The perforated top of a test-tube rack is wide and thin, and hands press on it. Upright supports between the rack's floor and its top keep it from sagging.

- Distance from the floor's upper face to the top's lower face: 155 mm.
- Both sheets are 1.5 mm thick, with countersunk holes for M2 screws on the support's axis.
- On the way up the support passes two more sheets, through holes of 8.4 mm.
- It stands in the middle of four tubes, whose centres form a rectangle of 19 × 20.5 mm. The tubes are 16 mm thick and must not touch it.
- Load: up to 50 N, pressing down.
- Samples and rinsing water reach it.
- Three go into each rack, so 900 are needed a year.

Spills rule out plain steel, and the part is a straight column, so bright stainless 303 bar suits it. It cuts and taps cleanly and needs no coat.

The bar is 8 mm thick. From its axis to a tube's centre is √(9.5² + 10.25²) = 14.0 mm; less the two radii, 2.0 mm remain between post and glass. It also slides through the 8.4 mm holes with 0.2 mm a side.

The length is 155 mm, so both sheets bear squarely on the ends. Under 50 N the stress is 50 / 50.3 = 1 MPa. Strength therefore does not set the diameter; a broad, steady end face for the thin sheet is worth more.

Each end has an M2 thread 5.5 mm deep for its countersunk screw and a 0.5 mm chamfer. Both ends are alike, so the post cannot be fitted upside down.

CAD program (CadQuery, mm):

```python
"""Rack post."""

import cadquery as cq

PITCH = {2: 0.4, 2.5: 0.45, 3: 0.5, 4: 0.7, 5: 0.8}  # ISO metric coarse
RACK_H = 158
RACK_T = 1.5
RACK_POST_D = 8
RACK_POST_L = RACK_H - 2 * RACK_T


def tapped(body, face, m, depth):
    """Blind threads; the core hole runs two pitches deeper."""
    body = body.faces(face).workplane().hole(m, depth)
    return body.faces(face).workplane().hole(m - PITCH[m], depth + 2 * PITCH[m])


def rod(d, length):
    """A round bar with both ends chamfered."""
    return cq.Workplane("XY").circle(d / 2).extrude(length).faces("<Z or >Z").edges().chamfer(0.5)


post = rod(RACK_POST_D, RACK_POST_L)
post = tapped(post, "<Z", 2, 5.5)
post = tapped(post, ">Z", 2, 5.5)

result = post
```
